- The turning face of a robot joint: it lies between the robot's link and the gear's output ring, and carries a cable tube on the axis.
- Link, at the front face (station 0): pilot 135; sixteen M6 on 122 from 11.25°, 12.75 kN each; 5 mm pin on 122 at -67.5°.
- Gear ring, face at station 7: bore 106, 2 deep; four M4 threads on 122 from 0°; 109 × 1.5 O-ring between the faces.
- Tube: 22.07 outside, 18 bore, from 12.1 rearward, with a 27 mm shoulder at 23. It must run true, as an encoder sits at its far end. Seal drag is below 1 N·m.
- Close by: a fixed gear edge 100 across at station 9; screw heads turning 34 across from 17 to 21, then a turning bore of 33.
- Peak torque 738 N·m; IP54.

The tube's far end shows any tilt of its seat, so the face at station 7, which squares the disc to the gear, is turned in one chucking with the gear pilot and the tube seat. The material is 7075-T6.

The link bolts squeeze the disc between two flat faces, and friction passes the 738 N·m: 16 × 12.75 kN × 0.15 × 61 mm gives 1,870. The disc itself only needs to be a sound 7 mm plate. The four M4 heads are countersunk 0.6 below the face, clear of the link.

The pilot is 105.97 across and 1.5 long. It ends at station 8.5, half a millimetre short of the fixed gear edge. The O-ring groove fits between it and the bolt holes.

A 30 mm hub carries the tube and clears the turning parts by 1.5 mm a side. Its 22 mm seat gives 0.07 mm of interference, good for about 30 N·m. The cable mouth opens to 25 mm with 1.5 mm radii, so that cables don't chafe.

The part in FreeCAD (millimetres):

```python
"""Output disc."""

import math
import FreeCAD as App
import Part
from FreeCAD import Vector


def polar(radius, angle):
    return radius * math.cos(math.radians(angle)), radius * math.sin(math.radians(angle))


def spaced(count, first=0):
    return [first + k * 360 / count for k in range(count)]


def on_circle(d, count, first=0):
    return [polar(d / 2, angle) for angle in spaced(count, first)]


BREAK, LEAD = 0.3, 0.5  # broken edge, lead-in chamfer
GEAR_PILOT = 0.03
CLEAR = {2.5: 2.9, 3: 3.4, 4: 4.5, 6: 6.6}  # ISO 273 medium
SUNK_HEAD = 8.96  # ISO 10642 M4
CORD, GROOVE_W, GROOVE_DEPTH = 1.5, 2, 1.15  # O-rings, squeezed 23%
DISC_D = 135
BORE = 18
DISC_REAR = 7
OUTPUT_CIRCLE = 122
OUTPUT_BOLTS = on_circle(OUTPUT_CIRCLE, 16, 11.25)
DISC_SCREWS, OUTPUT_PIN, OUTPUT_PIN_D = on_circle(OUTPUT_CIRCLE, 4), on_circle(OUTPUT_CIRCLE, 1, -67.5), 5
DISC_SCREW_SUNK = 0.6
RELIEF_D, RELIEF_DEPTH, MOUTH_D, MOUTH_DEPTH = 106, 0.3, 25, 10
SPLINE_PILOT = 106
DISC_ORING = 109
TUBE_SEAL = (22, 28, 4)
TUBE_FRONT = 12
TUBE_END_D = TUBE_SEAL[0]
HUB_D = 30
HUB_REAR = 23


def sunk_mouth(sunk):
    """Countersink that puts an ISO 10642 M4 head so far below the face."""
    return (SUNK_HEAD - CLEAR[4]) / 2 + sunk


def half_section(outside, inside):
    """Outside and bore of a round piece, front to rear, as corners (diameter, station, edge): edge > 0 is a chamfer, < 0 a radius.

    Corners with an edge are square."""
    corners = [(Vector(d / 2, 0, station), edge[0] if edge else 0) for d, station, *edge in outside + inside[::-1]]
    edges = []
    for k, (corner, edge) in enumerate(corners):
        last = corners[k - 1][0]
        following, following_edge = corners[(k + 1) % len(corners)]
        to_last = (last - corner).normalize()
        to_next = (following - corner).normalize()
        size = abs(edge)
        start, end = corner + to_last * size, corner + to_next * size
        if edge > 0:
            edges.append(Part.LineSegment(start, end).toShape())
        elif edge < 0:
            middle = corner + (to_last + to_next) * (size * (1 - math.sqrt(0.5)))
            edges.append(Part.Arc(start, middle, end).toShape())
        edges.append(Part.LineSegment(end, following - to_next * abs(following_edge)).toShape())
    return Part.Face(Part.Wire(edges))


def face_groove(oring, z):
    """O-ring groove whose front lies at z."""
    outside = Part.makeCylinder((oring + CORD + GROOVE_W) / 2, GROOVE_DEPTH, Vector(0, 0, z))
    return outside.cut(Part.makeCylinder((oring + CORD - GROOVE_W) / 2, GROOVE_DEPTH, Vector(0, 0, z)))


def drilled(at, d, start, end, mouth):
    """Like holes from station start to station end; mouth is the chamfer at start."""
    r = d / 2
    wall = [(0, start), (r + mouth, start), (r, start + mouth), (r, end), (0, end), (0, start)]
    section = Part.Face(Part.makePolygon([Vector(x, 0, z) for x, z in wall]))
    hole = section.revolve(Vector(0, 0, 0), Vector(0, 0, 1), 360)
    return [hole.translated(Vector(x, y, 0)) for x, y in at]


DISC = half_section(
    [(DISC_D, 0, LEAD), (DISC_D, DISC_REAR, BREAK), (SPLINE_PILOT - GEAR_PILOT, DISC_REAR), (SPLINE_PILOT - GEAR_PILOT, DISC_REAR + 1.5, BREAK),
     (HUB_D, DISC_REAR + 1.5, -2), (HUB_D, HUB_REAR, LEAD)],
    [(RELIEF_D + 2 * RELIEF_DEPTH, 0), (RELIEF_D - 2 * RELIEF_DEPTH, RELIEF_DEPTH), (MOUTH_D, RELIEF_DEPTH, -1.5), (MOUTH_D, MOUTH_DEPTH, -1.5),
     (BORE, MOUTH_DEPTH, -1.5), (BORE, TUBE_FRONT), (TUBE_END_D, TUBE_FRONT), (TUBE_END_D, HUB_REAR, LEAD)])
DISC_BOLT_HOLES = drilled(OUTPUT_BOLTS, CLEAR[6], 0, DISC_REAR, mouth=0.4)
DISC_SCREW_HOLES = drilled(DISC_SCREWS, CLEAR[4], 0, DISC_REAR, mouth=sunk_mouth(DISC_SCREW_SUNK))
DISC_PIN_HOLE = drilled(OUTPUT_PIN, OUTPUT_PIN_D, 0, DISC_REAR, mouth=0.4)

disc = DISC.revolve(Vector(0, 0, 0), Vector(0, 0, 1), 360)
disc = disc.cut(face_groove(DISC_ORING, DISC_REAR - GROOVE_DEPTH))
disc = disc.cut(DISC_BOLT_HOLES + DISC_SCREW_HOLES + DISC_PIN_HOLE)

result = disc
Part.show(result)
```
